Steel bars ride on a robot vehicle's deck, and a gripper takes them from above one at a time. This part keeps them in place. Datum: midway between two deck pins, on the deck.

- The pins are 6 mm thick, stand 6 mm high and lie at y ±148 mm. The part lifts off them by hand.
- Bars: 12 mm wide, 25 mm high, 250 mm long, up to 0.6 kg. Hold at least ten, upright and lengthwise along y.
- The open gripper reaches 14 mm to each side of a bar's middle and must clear the next bar by 2 mm. It needs the top 15 mm of the bar free.
- Deck room: ±200 mm both ways.
- Coolant drips from the bars.
- 100 a year.

Pitch is the first number: 14 mm of finger, 6 mm of half a bar and 2 mm of air make 22 mm. I use 23, which leaves 3 mm. Twelve nests then span 266 mm, and a plate 320 mm square holds them with a border.

Each nest is 12.5 mm wide, so a bar has 0.25 mm at each side. It is 6 mm deep and leaves 19 mm of the bar standing free. The cutter leaves 5.5 mm corners, so a nest of 270 mm has 259 mm at full width, and a square-ended bar of 250 mm lies flat.

I choose 8 mm of 6061 plate. Its outline is cut by laser and the nests are milled, with 2 mm of floor left resting on the deck. Two 6.2 mm holes drop over the pins, which end below the top face. Paint protects it from coolant. The nests don't drain, so the tray is lifted off to empty them.

CAD program (FreeCAD, mm):

```python
"""Tray."""

import FreeCAD as App
import Part
from FreeCAD import Vector

TRAY_W = 320
TRAY_T = 8
TRAY_SLOTS = 12
TRAY_PITCH = 23
TRAY_SLOT = (12.5, 270, 6)
TRAY_PINS = 148


def block(x, y, z, radius):
    """A box between two x, two y and two z, with its upright edges rounded."""
    box = Part.makeBox(x[1] - x[0], y[1] - y[0], z[1] - z[0], Vector(x[0], y[0], z[0]))
    upright = [e for e in box.Edges if abs(e.Vertexes[0].Z - e.Vertexes[1].Z) > 0.001]
    return box.makeFillet(radius, upright)


def tray_slots():
    width, length, depth = TRAY_SLOT
    slots = []
    for k in range(TRAY_SLOTS):
        x = (k - (TRAY_SLOTS - 1) / 2) * TRAY_PITCH
        slots.append(block((x - width / 2, x + width / 2), (-length / 2, length / 2), (TRAY_T - depth, TRAY_T), 5.5))
    return slots


def make_tray():
    tray = block((-TRAY_W / 2, TRAY_W / 2), (-TRAY_W / 2, TRAY_W / 2), (0, TRAY_T), radius=3)
    holes = [Part.makeCylinder(6.2 / 2, TRAY_T, Vector(0, y, 0)) for y in (-TRAY_PINS, TRAY_PINS)]
    return tray.cut(tray_slots() + holes)


result = make_tray()
Part.show(result)
```
